- Fills the gap between a fork and a bearing, so that a cylinder's eye stays in the middle of the fork.
- Fork: cast iron, slot 76 mm wide. Its inner faces stay as cast, so the gap varies a little from one to the next.
- Bearing: inner ring 38 wide, 40 bore, about 54 outside, in the middle of the slot. The outer ring turns with the eye and must stay free.
- A pin of 40 mm runs through; its shoulder shuts the inner ring in from the other side.
- The cylinder's pull goes through the pin. Only light side forces reach this piece.
- Greased; dusty hall.
- One for each robot, 1,000 a year.

Half of what the bearing leaves free is (76 − 38) / 2 = 19 mm, and that is the nominal length once it is fitted. Since the fork's face is raw, the fitter faces each spacer to suit its fork. That is cheaper than milling inside a narrow slot. But facing only shortens: where the raw face lies 1 or 2 mm deeper, a spacer of 19 is too short by as much and leaves the inner ring loose. So it is turned 21 long, which gives the fitter 2 mm to face off in a nominal fork. He takes them off the fork's end and breaks its edges again; grease keeps the bare face from rust.

The outside is 50, under the inner ring's 54, so the spacer can't rub on the turning outer ring. The bore is 40.3 and slips over the pin without carrying load. Both leave a wall of nearly 5 mm, ample for side forces and broad enough to stand square.

It is turned from C45 tube, chamfered at both ends and blackened. A softer ring would do for strength, but its end faces see small movements of the bearing ring under a pulsing load.

The part in CadQuery (millimetres):

```python
"""Eye spacer. Faced to suit the cast fork when it is fitted."""

import cadquery as cq

EYE_BEARING = (40, 68, 38)
FORK_SLOT = (232, 308)
BALANCER_Z = 270
FACING = 2  # spare length, which the fitter faces off to suit the fork

RING_T = EYE_BEARING[2]

spacer = (
    cq.Workplane("XY")
    .circle(50 / 2)
    .circle((EYE_BEARING[0] + 0.3) / 2)
    .extrude(BALANCER_Z - RING_T / 2 - FORK_SLOT[0] + FACING)
    .edges("%CIRCLE")
    .chamfer(0.5)
)

result = spacer
```
